This is the front half of a spraying drone's body. It carries three rotor arms and the electronics. Datum in mm: x aft from the aircraft's middle, y sideways, z up from the rails' underside.

- Two rails, 40 high, outer faces at y = ±168, ends at x = −157. M5 bolts at x = −106 and −150, M4 at −128, all at y = ±158. The M5 bolts also hold the landing legs. On the deck a steel bar, 55 × 10.5 × 3, lies under each corner's bolt heads.
- Side arm hinges at (−220, ±206, 25), swept 20° forward. Front arm hinge at (−345, 0, 59). Each has four M5 bolts, 28 and 66 inboard, 29.5 either side of the arm; lug tops 3.5 above its axis.
- Thrust 211 N, 726 out on side arms, 507 on the front one.
- Sealed hood above: edge at z = 69, rising 23° ahead of x = −195, on a gasket squeezed to 2; M3 screws seat at (−319, ±68, 117) and (−125, ±146, 68).
- Flat closing plate at z = 0, with M4 screws at (−298, ±57), (−280, ±57), (−262, ±57), (−256, ±150) and (−154, ±82).
- Antennas on M5 studs at (−206, ±186, 62). Hose tees under the deck on M3 screws at (−197, ±19, 33.5). Leads pass the deck in grommets, in 20 mm holes at (−119, ±44) and (−239, 0).
- Tank aft of x = −94.
- Pesticide, hosing.
- 2,000 a year.

The hinge bolts decide this frame. A side arm loads its outer bolt row with 211 × (726 + 66) / 38 = 4.4 kN, so 2.2 kN a bolt. Each bolt therefore gets a tower with an 8.1 mm bore for a metal sleeve, and 4.4 mm stays lead from the towers into the skirt.

One moulding in PA6-GF30 combines deck, skirt, ribs, towers and hood rim, which 2,000 a year justifies. The deck is 3 mm thick at z = 53; the skirt is 3.4 there, and draft thins it to 2.3 at its foot. The front hinge sits in a tunnel raised through the deck. Webs of 3.8 mm beside it run down to the closing plate, which turns the open shell into a box.

The mould parts at the deck. Its upper half cores the screw towers, so they don't sink, and its lower half forms the tunnel. The cores at (−256, ±150) open outside the hood, as pits 41 mm deep that would each hold 3 ml of pesticide. Cores from below could be only as wide as the inserts' 5 mm holes, and at 50 mm long they would bend. So the moulder closes each pit with a ribbed plug for a 10 mm hole, its head bedded in silicone; a snap-in plug would find no edge to catch in a blind bore. That takes 4,000 plugs a year. Most walls have 0.6° of draft. Wall junctions are rounded with 1.5 mm, and roots on the deck with 1.2. The webs and towers at the rail bolts are still sharp, and need the same radii before the mould is cut.

The part in build123d (millimetres):

```python
"""Nose frame. Heights are 574 more here than in the brief: the rails' underside is at z = BELLY_Z."""

from functools import cache
from math import cos, radians, sin, tan
from build123d import *

DRAFT = 0.6
SHUT_OFF = 3.5
CORNER_R, ROOT_R = 1.5, 1.2  # inside corners of mouldings: between upright walls, and on floors and roofs
INSERT_L = {3: 6, 4: 8, 5: 8}  # heat-set inserts
END_ROTOR_X, FRONT_ROTOR_X, REAR_ROTOR_X, SIDE_ROTOR_Y = 852, -468, 502, 888
NOSE_Z, FRONT_Z, REAR_Z, TAIL_Z = 633, 599, 654, 621  # arm axes; the side arms fold past each other
FRONT_SWEEP = 20
REAR_SWEEP = 21.5
SIDE_REACH, END_REACH = 726, 507  # hinge to rotor
BARREL_D = 43
BARREL_X = -73
EAR_X, EAR_Y, EAR_T, EAR_R = (-28, -66), 29.5, 7, 6.5
EAR_HOLES = [(x, s * EAR_Y) for x in EAR_X for s in (1, -1)]
FITTING_D = 15
BAY_X = 97
BODY_Y = 168
BELLY_Z = 574
DECK_T = 3
OVER_ARM = 28
NOSE_DECK = FRONT_Z + OVER_ARM
NOSE_SKIRT = [(-333, 45), (-301, 74), (-280, 137), (-251, 211), (-190, 230), (-141, BODY_Y), (-BAY_X, BODY_Y)]
NOSE_RIM = [(-356, 0), (-323, 104), (-195, BODY_Y), (-BAY_X, BODY_Y)]
NOSE_WALL = 3.4
RIM_WALL = 4.2
RIB_T = 2.2
RIB_H = 11
TOWER_D, TOWER_CORE, TOWER_FLOOR, TOWER_BORE, SUNK_TOWER = 13.5, 9.2, BELLY_Z + 12, 8.1, (19, 14.4)
STAY_T = 4.4
STAY_FOOT = -16
STAY_RAMP = 55
EAR_TOP = EAR_T / 2
FRONT_STAYS = [(0, -1, 0.5, 75), (1, -1, 0.15, 100), (0, 1, 0, 60)]
TUNNEL_X, TUNNEL_W, ARCH_W = -256, 85, 46  # room for the nose hinge
NOSE_RIBS_X = (-225, -169, -134)
NOSE_RIBS_END = (134, 154)
NOSE_RIBS_Y = (60, 105)
WEB_T = 3.8
KEEL_Y = TUNNEL_W / 2 + 2.6
KEEL_SCREWS = [(x, KEEL_Y + 12) for x in (-298, -280, -262)]  # with these the belly plate closes the nose to a box
NOSE_PLATE_SCREWS = KEEL_SCREWS + [(-256, 150), (-154, 82)]
NOSE_WEB_Y = 140  # the web over the rail's inner wall
NOSE_WEBS = [[(-330.7, KEEL_Y), (-213, KEEL_Y)], [(-160, 116), (-160, NOSE_WEB_Y + WEB_T / 2)], *([(x, KEEL_Y), (x, y)] for x, y in KEEL_SCREWS)]  # down to the belly plate
BAR_X, BAR_Y, BAR_T = (101.6, 156.5), (152.3, 162.8), 3  # a steel bar spreads the pull of each corner's bolts over the nylon
SIGNAL_GROMMET = (-119, 44)
SUPPLY_GROMMET = (-239, 0)
DECK_GROMMETS = [SIGNAL_GROMMET, (SIGNAL_GROMMET[0], -SIGNAL_GROMMET[1]), SUPPLY_GROMMET]
ANTENNA = (-206, 186)
PLINTH_H = 9
COAX_Z = 644
COAX_NOTCH = 3.4
RAIL_W = 30
RAIL_H = 40
RAIL_END = 157
RAIL_BOLT_Y = 158
RAIL_TOP = BELLY_Z + RAIL_H
RAIL_SEAT = NOSE_DECK
GASKET_GAP = 2
COVER_CORE = 6.8
RIM_Z, RIM_RISE = 643, 23  # the nose cover's edge, and the angle at which it climbs to the bow
NOSE_COVER_SCREWS, FRAME_BOSS_D = [(-319, 68), (-125, 146)], 11.2
BELLY_TEE = (-197, 30, 600)
TEE_LUG = 11
TEE_BOSSES, TEE_SEAT = [(BELLY_TEE[0], s * (BELLY_TEE[1] - TEE_LUG)) for s in (1, -1)], BELLY_TEE[2] + FITTING_D / 2
LEG_X = 128
SOCKET_BOLT_X = 22
RAIL_BOLTS = [(LEG_X + s * SOCKET_BOLT_X, RAIL_BOLT_Y) for s in (-1, 1)]
FRAME_SCREW = (LEG_X, RAIL_BOLT_Y)  # holds each corner of a frame on its rail when the leg is off
UP, DOWN, ALONG, ACROSS = Vector(0, 0, 1), Vector(0, 0, -1), Vector(1, 0, 0), Vector(0, 1, 0)
CUT, KEEP = Mode.SUBTRACT, Mode.INTERSECT


def hinge_plane(rotor, heading, fold, reach):
    """An arm's hinge: x toward the rotor, y the way that it folds."""
    out = Vector(heading)
    return Plane(Vector(rotor) - out * reach, x_dir=out, z_dir=out.cross(Vector(fold)))


def side_hinge(x, z, sweep, side):
    s, c = sin(radians(sweep)), cos(radians(sweep))
    inward = -1 if x > 0 else 1
    return hinge_plane((x, side * SIDE_ROTOR_Y, z), (s, side * c, 0), (inward * c, -inward * side * s, 0), SIDE_REACH)


HINGES = {
    "nose": hinge_plane((-END_ROTOR_X, 0, NOSE_Z), -ALONG, DOWN, END_REACH),
    "front left": side_hinge(FRONT_ROTOR_X, FRONT_Z, -FRONT_SWEEP, -1),
    "rear left": side_hinge(REAR_ROTOR_X, REAR_Z, REAR_SWEEP, -1),
    "tail": hinge_plane((END_ROTOR_X, 0, TAIL_Z), ALONG, DOWN, END_REACH),
    "rear right": side_hinge(REAR_ROTOR_X, REAR_Z, REAR_SWEEP, 1),
    "front right": side_hinge(FRONT_ROTOR_X, FRONT_Z, -FRONT_SWEEP, 1),
}


def slope(angle):
    return tan(radians(angle))


def both(points):
    """The places on the right, and their twins on the left."""
    return [(x, s * y) for x, y in points for s in (1, -1)]


def whole(half):
    """An outline from its right half."""
    return half + [(x, -y) for x, y in reversed(half) if y]


def box(x0, x1, y0, y1):
    return [(x0, y0), (x1, y0), (x1, y1), (x0, y1)]


def inset(points, by):
    """The outline moved inward."""
    corners = list(zip(points[-1:] + points[:-1], points, points[1:] + points[:1]))
    sense = 1 if sum(b[0] * c[1] - c[0] * b[1] for _, b, c in corners) > 0 else -1
    moved = []
    for a, b, c in corners:
        m, n = (UP.cross(Vector(q) - Vector(p)).normalized() * sense for p, q in ((a, b), (b, c)))
        at = Vector(b) + (m + n) * (by / (1 + m.dot(n)))
        moved.append((at.X, at.Y))
    return moved


def sketch(points, on=Plane.XY, r=0):
    with BuildSketch(on) as drawn:
        Polygon(*points, align=None)
        if r:
            fillet(drawn.vertices(), r)
    return drawn.sketch


def pad(points, z0, z1, draft=0, r=0, on=Plane.XY, mode=Mode.ADD):
    """Extrudes an outline from z0 to z1; its sides lean in by draft on the way."""
    lean = abs(z1 - z0) * slope(draft)
    if not draft:
        return extrude(sketch(points, on.offset(z0), r), z1 - z0, dir=on.z_dir, mode=mode)
    return loft([sketch(points, on.offset(z0), r), sketch(inset(points, lean), on.offset(z1), r and max(r - lean, r / 4))], ruled=True, mode=mode)


def drafted(points, z0, z1, draft, on=Plane.XY, mode=Mode.ADD):
    """A pad with draft whose sides are true planes, for bodies whose corners are rounded afterward."""
    a, b = ([on.from_local_coords((x, y, z)) for x, y in outline] for outline, z in ((points, z0), (inset(points, abs(z1 - z0) * slope(draft)), z1)))
    add(Solid(Shell([Face(Wire.make_polygon(corners)) for corners in (a, b, *zip(a, a[1:] + a[:1], b[1:] + b[:1], b))])), mode=mode)


def pegs(places, d, z0, z1, draft=0, on=Plane.XY, mode=Mode.ADD):
    """Round bosses or holes, d across at z0, that narrow by draft toward z1."""
    length, way = abs(z1 - z0), on.z_dir * (1 if z1 > z0 else -1)
    starts = [Plane(on.from_local_coords((x, y, z0)), x_dir=on.x_dir, z_dir=way) for x, y in places]
    add([Solid.make_cone(d / 2, d / 2 - length * slope(draft), length, p) if draft else Solid.make_cylinder(d / 2, length, p) for p in starts], mode=mode)


def strip(a, b, width):
    side = UP.cross(Vector(b) - Vector(a)).normalized() * (width / 2)
    return [(p.X, p.Y) for p in (Vector(a) - side, Vector(b) - side, Vector(b) + side, Vector(a) + side)]


def ribs(lines, t, z0, z1, draft=DRAFT, on=Plane.XY):
    with BuildPart() as webs:
        for a, b in lines:
            drafted(strip(a, b, t), z0, z1, draft, on=on)
    return webs.part


def inside_corners(part):
    """The edges along which two faces meet in a hollow of more than 25 degrees."""
    met, corners = {}, []
    for face in part.faces():
        for edge in face.edges():
            normal = face.normal_at(edge @ 0.5)
            if edge in met and met[edge].cross(normal).dot(edge % 0.5) > 0 and met[edge].get_angle(normal) > 25:
                corners.append(edge)
            met[edge] = normal
    return ShapeList(corners)


def round_in(body, *levels):
    """Rounds the inside corners between a body's upright walls, and then the walls' roots on the floors and roofs at the levels."""
    if upright := [edge for edge in inside_corners(body.part) if abs((edge % 0.5).Z) > 0.9 and edge.length > 4]:
        fillet(upright, CORNER_R)
    for z in levels:
        fillet([edge for edge in inside_corners(body.part) if all(abs((edge @ k).Z - z) < 0.01 for k in (0, 1))], ROOT_R)


def right_half():
    split(bisect_by=SIDE_VIEW, keep=Keep.BOTTOM)


def plan(arm, points):
    """Points of an arm's hinge, seen from above; y runs across the arm."""
    hinge = HINGES[arm]
    across = hinge.y_dir if " " in arm else ACROSS
    return [((p := hinge.origin + hinge.x_dir * x + across * y).X, p.Y) for x, y in points]


def ear_bolts(*arms):
    return [p for arm in arms for p in plan(arm, EAR_HOLES)]


SIDE_VIEW = Plane.XZ  # sketches in x and z; the normal is -y


def tower_holes(places, deck):
    """The bosses that hang from the deck down to the belly plate are cored from above, and have an insert in the foot."""
    pegs(places, TOWER_CORE, TOWER_FLOOR, deck + 0.5, -DRAFT, mode=CUT)
    insert_holes(places, 4, BELLY_Z, 1)


def bolt_towers(places, deck, foot, seat, _):
    """Bosses round metal sleeves, from foot to seat; a seat that lies under the deck is reached through a wider boss."""
    pegs(places, TOWER_D, foot, seat - 1, -DRAFT)
    if seat < deck:
        pegs(places, SUNK_TOWER[0], seat - 4.5, deck - 1, -DRAFT)


def bolt_holes(places, deck, foot, seat, bore):
    if seat < deck:
        pegs(places, SUNK_TOWER[1], seat, deck + 0.5, -DRAFT, mode=CUT)
    pegs(places, bore, foot, seat + 0.5, -DRAFT, mode=CUT)


def hinge_towers(deck, *arms):
    z = HINGES[arms[0]].origin.Z
    return ear_bolts(*arms), deck, z + EAR_TOP, z + OVER_ARM, TOWER_BORE


def rail_towers(end):
    """end: -1 in the nose, 1 in the tail. The middle one takes the head of a rivet nut."""
    return [([(end * x, y) for x, y in both(places)], RAIL_SEAT, RAIL_TOP, RAIL_SEAT, bore) for places, bore in ((RAIL_BOLTS, TOWER_BORE), ([FRAME_SCREW], 9.3))]


def insert_holes(places, m, face, way):
    pegs(places, m + 1, face, face + way * (INSERT_L[m] + 1), mode=CUT)


def hinge_openings(arms, deck):
    """The skirt is open where a side arm swings and where the rail comes in."""
    for arm in arms:
        drafted(plan(arm, box(-19, 60, -25, 80)), deck - DECK_T, BELLY_Z - 1, -DRAFT, mode=CUT)
    drafted(box(-RAIL_END - 0.5, RAIL_END + 0.5, BODY_Y - RAIL_W - 0.3, 260), RAIL_TOP, BELLY_Z - 1, -DRAFT, mode=CUT)


def hinge_ribs(arms, deck):
    return ribs([plan(arm, [(EAR_X[0], s * EAR_Y), (EAR_X[1], s * EAR_Y)]) for arm in arms for s in (1, -1)], STAY_T, deck - 1, HINGES[arms[0]].origin.Z + EAR_TOP)


def stay_lines(arms, rows):
    return [plan(arm, [(EAR_X[k], s * EAR_Y), (EAR_X[k] + lean * (end - EAR_Y), s * end)]) for arm in arms for k, s, lean, end in rows]


def stays(arms, rows, deck, t=STAY_T):
    """They carry the arms' thrust into the walls, and run deeper beyond the ears, down a ramp."""
    z, w = HINGES[arms[0]].origin.Z, EAR_Y + EAR_R + 2
    with BuildPart() as webs:
        add(ribs(stay_lines(arms, rows), t, deck, z + STAY_FOOT))
        for arm in arms:
            drafted(plan(arm, box(BARREL_X, 0, -w, w)), z + EAR_TOP, z + STAY_FOOT - 1, -STAY_RAMP, mode=CUT)
    return webs.part


def webs(paths, deck, foot, t=WEB_T):
    """Walls that hang from the deck along the paths, right and left."""
    return ribs([((a[0], s * a[1]), (b[0], s * b[1])) for path in paths for a, b in zip(path, path[1:]) for s in (1, -1)], t, deck, foot, 0.5)


def rim_height(x):
    return RIM_Z + max(NOSE_RIM[2][0] - x, 0) * slope(RIM_RISE)


def above_rim(lift):
    """All that lies over the nose cover's edge, raised by lift."""
    with BuildPart() as room:
        pad([(x, rim_height(x) + lift) for x in (-480, NOSE_RIM[2][0], 40)] + [(40, 900), (-480, 900)], -320, 320, on=SIDE_VIEW)
    return room.part


def cover_seat_z(x):
    return round(rim_height(x) - 4 * (x < NOSE_RIM[2][0]) - 1)


def nose_tunnel(grow, foot):
    """The hollow in the nose deck that takes the nose arm's hinge base."""
    front, roof = NOSE_SKIRT[0][0] + NOSE_WALL + 0.5, NOSE_Z + OVER_ARM - DECK_T + grow
    with BuildPart() as tunnel:
        drafted(inset(box(front, TUNNEL_X, -TUNNEL_W / 2, TUNNEL_W / 2), -grow), roof, foot, -DRAFT)
        drafted(inset(box(-380, front + 10, -ARCH_W / 2, ARCH_W / 2), -grow), roof, foot, -SHUT_OFF)  # its mouth
    return tunnel.part


def nose_towers():
    return [hinge_towers(NOSE_DECK, "front left", "front right"), hinge_towers(NOSE_Z + OVER_ARM, "nose"), *rail_towers(-1)]


def nose_body():
    """The right half of the deck and skirt, with the ribs and towers under them."""
    arms, under, skirt = ["front right"], NOSE_DECK - DECK_T, whole(NOSE_SKIRT)
    with BuildPart() as belly:
        drafted(inset(skirt, NOSE_WALL), under, BELLY_Z - 1, -DRAFT)
        add(ribs([((x, -10), (x, end)) for x, end in zip(NOSE_RIBS_X, NOSE_RIBS_END)], RIB_T, NOSE_DECK, under - RIB_H - 5), mode=CUT)
        add(ribs([((NOSE_RIBS_X[2], -10), (NOSE_RIBS_X[2], 200))] + [((-340, y), (-90, y)) for y in NOSE_RIBS_Y], RIB_T, NOSE_DECK, RAIL_TOP), mode=CUT)
        add(stays(arms, FRONT_STAYS, NOSE_DECK), mode=CUT)
    with BuildPart() as body:
        drafted(skirt, NOSE_DECK, BELLY_Z, DRAFT)
        drafted(whole(NOSE_RIM), NOSE_DECK, under, DRAFT)
        add(belly.part, mode=CUT)
        add([hinge_ribs(arms, NOSE_DECK), webs(NOSE_WEBS, under + 1, BELLY_Z), webs([[(-BAY_X - 1, NOSE_WEB_Y), (-161, NOSE_WEB_Y)]], under + 1, RAIL_TOP)])
        bolt_towers(*hinge_towers(NOSE_DECK, *arms))
        pegs(NOSE_PLATE_SCREWS, TOWER_D, BELLY_Z, NOSE_DECK - 1, -DRAFT)
        pegs(TEE_BOSSES, 9, TEE_SEAT, under + 1, -DRAFT)
        pegs([ANTENNA], 12, NOSE_DECK + PLINTH_H, NOSE_DECK - 1, -DRAFT)
        right_half()
        round_in(body, under, NOSE_DECK)
        add(nose_tunnel(0, BELLY_Z - 1), mode=CUT)
        drafted(plan(*arms, box(BARREL_X - 14, 0, -BARREL_D / 2 - 1, BARREL_D / 2 + 1)), under - 2, BELLY_Z + 1, -DRAFT, mode=CUT)  # clears the hinge's barrel
    return body.part


def nose_top():
    """The right half of what stands on the deck: the rim, the cover's bosses, and the tunnel with the nose hinge's towers."""
    rim, roof, under = whole(NOSE_RIM), NOSE_Z + OVER_ARM, NOSE_DECK - DECK_T
    with BuildPart() as bay:
        drafted(inset(rim, RIM_WALL), NOSE_DECK, 740, -DRAFT)
        add(nose_tunnel(DECK_T, under), mode=CUT)
    with BuildPart() as wing_root:
        pad(inset(rim, -5), NOSE_DECK, under)
        drafted(rim, NOSE_DECK, NOSE_DECK + 5, DRAFT)
        round_in(wing_root, NOSE_DECK)
        drafted(inset(NOSE_SKIRT[1:-1], 0.2), NOSE_DECK - 0.5, NOSE_DECK + 4, DRAFT, mode=KEEP)
        pad(inset(rim, 1), under, NOSE_DECK + 5, mode=CUT)
    with BuildPart() as top:
        drafted(rim, NOSE_DECK, under, DRAFT)
        drafted(rim, NOSE_DECK, 730, DRAFT)
        add([above_rim(-GASKET_GAP), bay.part, nose_tunnel(0, under - 1)], mode=CUT)
        for x, y in NOSE_COVER_SCREWS:
            pegs([(x, y)], FRAME_BOSS_D, cover_seat_z(x), under + 1, -DRAFT)
        add([hinge_ribs(["nose"], roof), ribs([[(x, y), (x, y / EAR_Y * (TUNNEL_W / 2 + 1.5))] for x, y in ear_bolts("nose")], STAY_T, roof - 1, NOSE_Z + EAR_TOP)])
        bolt_towers(*hinge_towers(roof, "nose"))
        right_half()
        round_in(top, NOSE_DECK, roof - DECK_T, roof)
        add(wing_root.part)
        drafted(inset(box(*[-x for x in BAR_X], *BAR_Y), -0.3), NOSE_DECK, NOSE_DECK + BAR_T, -DRAFT, mode=CUT)  # the clamp bar lies flat
    return top.part


@cache
def make_nose_frame():
    arms, under, (inner, y), (outer, _) = ["front right"], NOSE_DECK - DECK_T, *RAIL_BOLTS
    with BuildPart() as frame:
        add([nose_body(), nose_top()])
        hinge_openings(arms, NOSE_DECK)
        add(webs([[(-inner, y), (-outer, y), plan(*arms, [(EAR_X[1], EAR_Y)])[0]], [(-outer, NOSE_WEB_Y), (-outer, y)]], under + 1, RAIL_TOP))
        for row in rail_towers(-1):
            bolt_towers(*row)
        right_half()
        for row in nose_towers():
            bolt_holes(*row)
        tower_holes(NOSE_PLATE_SCREWS, NOSE_DECK)  # the outermost on each side opens outside the hood, and is closed with a ribbed plug in silicone
        for x, y in NOSE_COVER_SCREWS:
            pegs([(x, y)], COVER_CORE, cover_seat_z(x) - 9.5, under - 0.5, -DRAFT, mode=CUT)
            insert_holes([(x, y)], 3, cover_seat_z(x), -1)
        insert_holes([ANTENNA], 5, NOSE_DECK + PLINTH_H, -1)
        pegs(TEE_BOSSES, 4.4, TEE_SEAT + 9.5, NOSE_DECK + 0.5, -DRAFT, mode=CUT)
        insert_holes(TEE_BOSSES, 3, TEE_SEAT, 1)
        drafted(strip(*both([ANTENNA]), COAX_NOTCH), COAX_Z - COAX_NOTCH / 2, 660, -2, mode=CUT)  # for the antennas' leads
        mirror(about=SIDE_VIEW)
        pegs(DECK_GROMMETS, 20, under, NOSE_DECK, mode=CUT)
    return frame.part


result = make_nose_frame()
```
